An outgoing cable of 1.5 to 70 mm² lies bare on a flat copper strap in a fuse switch, and this part presses it down from the front. Two M5 screws, 9.25 mm to each side of the cable's centre line, pull it toward a tapped plate behind the strap; at 2 N m each gives about 2 / (0.2 x 0.005) = 2,000 N, and carries a spring washer 9.2 mm across. Barriers stand 15.25 mm to each side of the same line, and the switches take 12,000 of these a year, for dry air.

The saddle is a short beam, held down at both ends and pushed up in the middle by the cable. In the worst case a thin, stiff conductor bears on a line: 2,000 N x 9.25 mm over a section 15 mm wide and 4 mm thick gives 18,500 / 40 = 462 MPa. A plain structural steel with a yield of 355 MPa would stay bent, so the saddle is of C45, hardened after blanking and drilling, then zinc-plated.

It is a flat plate, because the cable may be of any size from 1.5 to 70 mm² and a formed groove would fit only some of them. The screws themselves keep the strands in, with 13.5 mm between them.

At 29 mm long it leaves 2.6 mm of steel outside each 5.3 mm hole and supports the whole washer. It still has 0.75 mm to the barrier on each side.

CAD program (CadQuery, mm):

```python
"""Cable saddle. Hardened clamp that presses 1.5 to 70 mm2 on a load strap, with two screws at 2 N m"""

import cadquery as cq

PALM_L = 15
SADDLE_W = 29
SADDLE_T = 4
SADDLE_R = 2.5
SADDLE_SCREW_X = 9.25
SADDLE_HOLE = 5.3


def pair(x, y=0):
    return [(-x, y), (x, y)]


t = SADDLE_T
hole = SADDLE_HOLE

result = (
    cq.Workplane("XY")
    .rect(SADDLE_W, PALM_L)
    .extrude(t)
    .edges("|Z")
    .fillet(SADDLE_R)
    .faces(">Z")
    .workplane(origin=(0, 0, t))
    .pushPoints(pair(SADDLE_SCREW_X))
    .hole(hole)
)
```
